Lamps inside a drone's guard rings must glow through the rings' tops. One piece covers the two left rings; the same piece, turned half round, serves the right. Datum: the drone's middle at floor level; x left, y aft, z up, in mm.

- Ducts: radius 22.2 about (38, ±27), topped by this piece as their air inlet.
- Frame: seam z 24, outer rim radius 27.4, joined between the rings.
- Frame pegs, 1.3 across, to z 26.2: (63.2, ±31.4) and (30.1, ±51.3).
- Screws, 1.4, from below through 1.7 holes in the frame to z 26.8: (57.0, ±9.9), (50.8, ±49.2) and (29, 0).
- Canopy: adjoins at x 24.5 and, on each ring, 136° round from outward toward that ring's end of the drone; its crest is at z 28.2.
- Lamps: at z 23.1, just outside the duct wall.
- It may shrink differently from the frame, and it hits walls in flight.
- 400,000 a year.

PP with a diffusing additive spreads the light of single lamps and takes knocks without cracking. The piece is injection moulded and opens along z without slides. Its walls are about 0.8 mm, except the outer one: its inside must draw straight off the core, so it goes from 0.7 mm at the seam to 1.4 mm at its widest line.

The inlet curves from the duct's radius at z 24.3 out to radius 26.7 at the crest, z 28.2, flush with the canopy. The outer shoulder is rounded by 1.4 mm. Below it the wall draws in by 0.6 mm to meet the frame's rim, so the widest line, where the mould parts, lies above the seam.

Round peg holes would bind if this piece shrank more or less than the frame. The holes are therefore slots, 1.8 × 1.4 mm, that point to the middle between the rings. A peg has 0.25 mm each way along the slot and 0.05 mm a side across it. The screws have 0.15 mm a side in the frame's holes, so they set the limit: a difference in shrinkage of 0.3%, at the farthest ones, 51 mm from the middle. The screws reach 2.8 mm, two diameters, into 1.1 mm pilots in 3 mm bosses. Less their 1.1 mm points and the pilots' 0.25 mm lead-in, 1.45 mm of thread bites in full. At a cautious 10 MPa in shear for PP, that holds π × 1.4 × 1.45 × 10, or about 64 N a screw.

The part in CadQuery (millimetres):

```python
"""Diffuser."""

import math
import cadquery as cq

THIN = 0.8  # PP mouldings
DRAFT = 1
PLAY, RUN = 0.1, 0.15  # a peg's whole play across its slot, and the gap to the canopy
PILOT = 1.1
BOSS = 3.0
PEG = 1.3
ROTOR_X, ROTOR_Y = 38, 27
THROAT = 22.2  # radius of the duct
RING = 28  # outer radius
NOTCH = 1.6  # radius between two rings
BELL = 4.5  # width of the bell mouth
SEAM = 24  # between the frame and the covers
LIP = 24.3  # foot of the bell mouth
CREST = 28.2
RING_ROUND = 1.4  # outer shoulder
RING_TUCK = 0.6  # the outer wall draws in by this much toward the seam
TUCK_HEIGHT = 2
DIFFUSER_END = 136  # angles round a ring run from outward toward its own end of the drone
DIFFUSER_ROOT = 24.5  # where a diffuser meets the canopy's wing
RING_SCREWS = (-42, 60)
RING_PEGS = (10, 108)
RING_PITCH = 25.6  # radius of screws and pegs
WING_SCREW = 29
PEG_TOP, PEG_HOLE_TOP, PILOT_TOP, PILOT_POINT = 26.2, 26.8, 27.3, 0.6
PEG_SLOT = 1.8


def level(z):
    return cq.Workplane("XY", origin=(0, 0, z))


def on_ring(sy, radius, angle):
    """A place in plan about the left rotor on end sy."""
    return (ROTOR_X + radius * math.cos(math.radians(angle)), sy * (ROTOR_Y + radius * math.sin(math.radians(angle))))


def ring_places(angles):
    return [on_ring(sy, RING_PITCH, angle) for sy in (-1, 1) for angle in angles]


def boss(d, root, tip, draft=DRAFT):
    """A round post along z, d across at its tip."""
    wide = d / 2 + abs(tip - root) * math.tan(math.radians(draft))
    return cq.Solid.makeCone(wide, d / 2, abs(tip - root), cq.Vector(0, 0, root), cq.Vector(0, 0, tip - root))


def bore(d, mouth, end, lead=0.25, point=0.6):
    """A hole along z with a lead-in at its mouth. Its end tapers over the length point."""
    outline = [(0, mouth), (d / 2 + lead, mouth), (d / 2, mouth + lead), (d / 2, end - point), (d / 4, end), (0, end)]
    return cq.Workplane("XZ").polyline(outline).close().revolve(360, (0, 0), (0, 1)).val()


def ring_plan(z, radius):
    """The left pair of rings in plan, filled in toward the body."""
    reach = RING + NOTCH
    notch = math.sqrt(reach ** 2 - ROTOR_Y ** 2)
    x, y = ROTOR_X + radius * notch / reach, ROTOR_Y - radius * ROTOR_Y / reach  # where ring and notch touch
    return (
        level(z)
        .moveTo(ROTOR_X - radius, -ROTOR_Y)
        .threePointArc((ROTOR_X, -ROTOR_Y - radius), (x, -y))
        .threePointArc((ROTOR_X + notch - (reach - radius), 0), (x, y))
        .threePointArc((ROTOR_X, ROTOR_Y + radius), (ROTOR_X - radius, ROTOR_Y))
        .close()
    )


def diffuser_body(inset):
    """The outer arcs of two ring tops and the bridge between them. With inset, the room inside."""
    foot, crest, throat = LIP - inset, CREST - inset + 0.02, THROAT + 0.65 * inset
    if inset:
        body = ring_plan(SEAM - inset / 2, RING - RING_TUCK - 0.9 * inset).extrude(CREST - SEAM - inset / 2, taper=DRAFT)
    else:
        tuck = math.degrees(math.atan2(RING_TUCK, TUCK_HEIGHT))
        shoulder = (
            ring_plan(SEAM + TUCK_HEIGHT, RING)
            .extrude(CREST - SEAM - TUCK_HEIGHT)
            .faces(">Z")
            .edges()
            .fillet(RING_ROUND)
        )
        body = ring_plan(SEAM, RING - RING_TUCK).extrude(TUCK_HEIGHT, taper=-tuck).union(shoulder)
    for y in (ROTOR_Y, -ROTOR_Y):
        duct = (
            cq.Workplane("XZ", origin=(ROTOR_X, y, 0))
            .bezier([(throat, foot), (throat + BELL / 2, crest), (throat + BELL, crest)])
            .lineTo(throat + BELL, CREST + 1)
            .lineTo(0, CREST + 1)
            .lineTo(0, SEAM - 2)
            .lineTo(throat, SEAM - 2)
            .close()
            .revolve(360, (0, 0), (0, 1))
        )
        body = body.cut(duct)
    end = on_ring(1, RING + 6, DIFFUSER_END)
    half = [(DIFFUSER_ROOT, 14), (ROTOR_X, ROTOR_Y), end, (0, end[1])]
    canopy = (
        level(SEAM - 2)
        .polyline([*[(x, -y) for x, y in reversed(half)], *half])
        .close()
        .offset2D(RUN + inset, "intersection")
        .extrude(8, taper=-0.6)
    )
    return body.cut(canopy)


def peg_slot(lead=0.25):
    """A slot along x with a lead-in. It guides a peg sideways only."""
    length, width = PEG_SLOT, PEG + PLAY
    return (
        level(SEAM)
        .slot2D(length + 2 * lead, width + 2 * lead)
        .workplane(offset=lead)
        .slot2D(length, width)
        .workplane(offset=PEG_TOP - SEAM - lead)
        .slot2D(length, width)
        .workplane(offset=PEG_HOLE_TOP - PEG_TOP)
        .slot2D(length - 2 * lead, width - 2 * lead)
        .loft(ruled=True)
    )


def make_diffuser():
    screws, pegs = ring_places(RING_SCREWS) + [(WING_SCREW, 0)], ring_places(RING_PEGS)
    post = boss(BOSS, CREST, SEAM - 1)
    pilot = bore(PILOT, SEAM, PILOT_TOP, point=PILOT_POINT)
    slot = peg_slot()

    room = diffuser_body(THIN)
    for x, y in screws + pegs:
        room = room.cut(cq.Workplane(obj=post.translate(cq.Vector(x, y, 0))))

    diffuser = diffuser_body(0).cut(room)
    for x, y in screws:
        diffuser = diffuser.cut(cq.Workplane(obj=pilot.translate(cq.Vector(x, y, 0))))
    for x, y in pegs:
        angle = math.degrees(math.atan2(y, x - ROTOR_X))
        diffuser = diffuser.cut(slot.rotate((0, 0, 0), (0, 0, 1), angle).translate((x, y, 0)))
    return diffuser


result = make_diffuser()
```
